Something has to keep a sprung gripper rod from dropping out of its guide sleeve. No air passes here.

- The rod is hexagonal, 6.4 mm across flats, with an M4 thread 8 mm deep in its end.
- With the rod extended, its end is flush with the sleeve's rear face. The sleeve's bore there is a hexagon, 6.5 mm across flats and 7.5 mm across corners.
- The part lands on that face at every return and carries up to 6 N.
- Rod and sleeve are fitted from below through a 12.2 mm bracket hole, and an M12 x 1 nut then goes on over this part.
- Removable with a spanner. Room behind the rod: 20 mm.
- Needed: 2,000 a year, for indoor machines.

The cap must be wider than the bore's 7.5 mm corners and narrow enough for an M12 x 1 nut to pass. A hexagon of 8 mm across flats does both: its bevelled face is flat over 7.8 mm, and its corners measure 9.2 mm.

I turn it from brass hexagon bar, so the spanner flats need no milling, and nickel plate it. The head is 5 mm high.

The stud is M4 and 6.5 mm long, short of the rod's 8 mm of thread, so it can't bottom. A neck, 3.1 mm across and 1.5 mm long, clears the end of the thread and lets the head pull tight on the rod. At 6 N that neck sees 6 / 7.5 = 0.8 MPa. Strength is no issue; loosening by repeated landings is, so the stud is set with medium thread locker, which a spanner still undoes.

The model, in build123d:

```python
"""End cap. Tight on the gripper rod's end; it keeps the rod in its sleeve."""

import math
from build123d import *

M4 = 4
M4_NECK = 3.1
STUD_L, STUD_NECK_L, STUD_LEAD = 6.5, 1.5, 0.5
CAP_AF, CAP_L = 8, 5
HEX_BEVEL = 30


def corner(across_flats):
    """The radius of a hexagon's corners."""
    return across_flats / math.sqrt(3)


def half_section(points):
    """A closed outline of (radius, z), to be revolved about z."""
    with BuildSketch(Plane.XZ) as section:
        with BuildLine():
            Polyline(*points, close=True)
        make_face()
    return section.sketch


def hexagon(across_flats, z):
    """A hexagon at height z, with two of its flats facing y."""
    with BuildSketch(Plane.XY.offset(z)) as section:
        RegularPolygon(across_flats / 2, 6, major_radius=False)
    return section.sketch


def hex_outline(across_flats, z0, z1, bevel=HEX_BEVEL):
    """(radius, z) over a hexagon whose corners are bevelled at both ends."""
    face, tip = across_flats / 2 - 0.1, corner(across_flats) + 0.1
    drop = (tip - face) * math.tan(math.radians(bevel))
    return [(face, z0), (tip, z0 + drop), (tip, z1 - drop), (face, z1)]


def stud_outline(d, neck_d):
    """(radius, z) of a threaded stud, from its tip to the shoulder."""
    return [(d / 2 - STUD_LEAD, -STUD_L), (d / 2, STUD_LEAD - STUD_L), (d / 2, -STUD_NECK_L), (neck_d / 2, -STUD_NECK_L), (neck_d / 2, 0)]


with BuildPart() as cap:
    revolve(half_section([(0, -STUD_L), *stud_outline(M4, M4_NECK), *hex_outline(CAP_AF, 0, CAP_L), (0, CAP_L)]), axis=Axis.Z)
    extrude(hexagon(CAP_AF, -STUD_L), amount=STUD_L + CAP_L, mode=Mode.INTERSECT)

result = cap.part
```
